A wound choke ring stands on a metal deck, held by an M5 bolt through its middle. We need the piece that keeps the ring centred on that bolt, to within 1 mm, and keeps the two apart electrically: the winding sees about 200 V and the bolt is earthed.

The winding's bore is 25 mm and its height 33 mm. Soft pads lie under and over it, and inside the bore they leave 32.4 mm between them when the bolt is tight. The clamping force must go through the winding's pads, not through your piece. The winding may reach 100 °C. 600 a year.

This is a plain insulating sleeve, so stock rod does it: phenolic laminate, 24 mm across, sawn to 32 mm and drilled 5.5 mm. Phenolic stays stiff at 100 °C, where many cheap plastics soften, and a mould would be wasted on a shape that a saw and a drill can make.

The outside leaves 0.5 mm a side in the 25 mm bore and the hole 0.25 mm a side on the M5 bolt. At worst the ring sits 0.75 mm off centre, inside the 1 mm allowed. The wall is (24 − 5.5) / 2 = 9.25 mm of solid insulation, far more than 200 V needs; it comes from filling the bore.

Length matters most. At 32 mm the bush is 0.4 mm shorter than the space between the pads, so it never props them apart and the bolt's force stays on the winding.

The part in CadQuery (millimetres):

```python
"""Choke bush."""

import cadquery as cq

CLEAR = {3: 3.4, 4: 4.5, 5: 5.5}
CHOKE_BUSH = (24, 32)

outside = CHOKE_BUSH[0]
bore = CLEAR[5]
height = CHOKE_BUSH[1]

result = (
    cq.Workplane("XY")
    .circle(outside / 2)
    .circle(bore / 2)
    .extrude(height)
)
```
